Rain on the zoom camera's window is cleared by a small wiper, and this is its arm. It fits a 3 mm motor shaft with a flat, which stands 9.1 mm out of the glass plane. The arm's underside must be 4 mm above the glass to suit a rubber blade, 3 mm wide, glued beneath it from 14 to 58 mm from the shaft. When parked, the arm's side rests on a 3 mm pin whose centre is 20 mm out and 4.5 mm to the side of the arm's centreline. It swings 80 degrees at 0.1 N m, outdoors, and must come off with a hand tool. 150 a year.

The arm is a flat bar, so it is laser-cut from 304 stainless sheet and needs no coating that the pin could chip.

The pin sets the width: 4.5 mm less its 1.5 mm radius leaves 3 mm each side, so the arm is 6 mm wide. It ends at 58 mm with the blade. The hub is 10 mm across with a reamed 3 mm bore.

Thickness comes from the fixing. An M2 set screw enters the hub's edge from behind and presses on the shaft's flat. Sheet of 4.76 mm leaves about 1.4 mm of metal above and below that thread, and the hub gives it 3.5 mm of length. Resting 4 mm above the glass, the arm's top is at 8.8 mm, just below the shaft's end. The motor's torque puts under 2 N at the tip, so bending does not matter.

CAD program (FreeCAD, mm):

```python
"""Wiper arm. It runs along x from the shaft's axis; z = 0 is its underside, 4 mm above the glass."""

import FreeCAD as App
import Part
from FreeCAD import Vector

WIPER_L = 58
WIPER_T = 4.76
WIPER_HUB = 10
WIPER_BORE = 3
WIPER_W = 6

# The blade starts inside the hub and ends in a half circle
r = WIPER_W / 2
end = WIPER_L - r
outline = Part.Wire([
    Part.LineSegment(Vector(0, -r, 0), Vector(end, -r, 0)).toShape(),
    Part.Arc(Vector(end, -r, 0), Vector(WIPER_L, 0, 0), Vector(end, r, 0)).toShape(),
    Part.LineSegment(Vector(end, r, 0), Vector(0, r, 0)).toShape(),
    Part.LineSegment(Vector(0, r, 0), Vector(0, -r, 0)).toShape(),
])
blade = Part.Face(outline).extrude(Vector(0, 0, WIPER_T))
hub = Part.makeCylinder(WIPER_HUB / 2, WIPER_T)
arm = hub.fuse(blade).removeSplitter()

# Shaft bore, and the radial hole that runs into it from the back of the hub
bore = Part.makeCylinder(WIPER_BORE / 2, WIPER_T + 2, Vector(0, 0, -1))
cross_hole = Part.makeCylinder(1, WIPER_HUB / 2 + 1, Vector(0, 0, WIPER_T / 2), Vector(-1, 0, 0))
arm = arm.cut(bore).cut(cross_hole)

result = arm
Part.show(result)
```
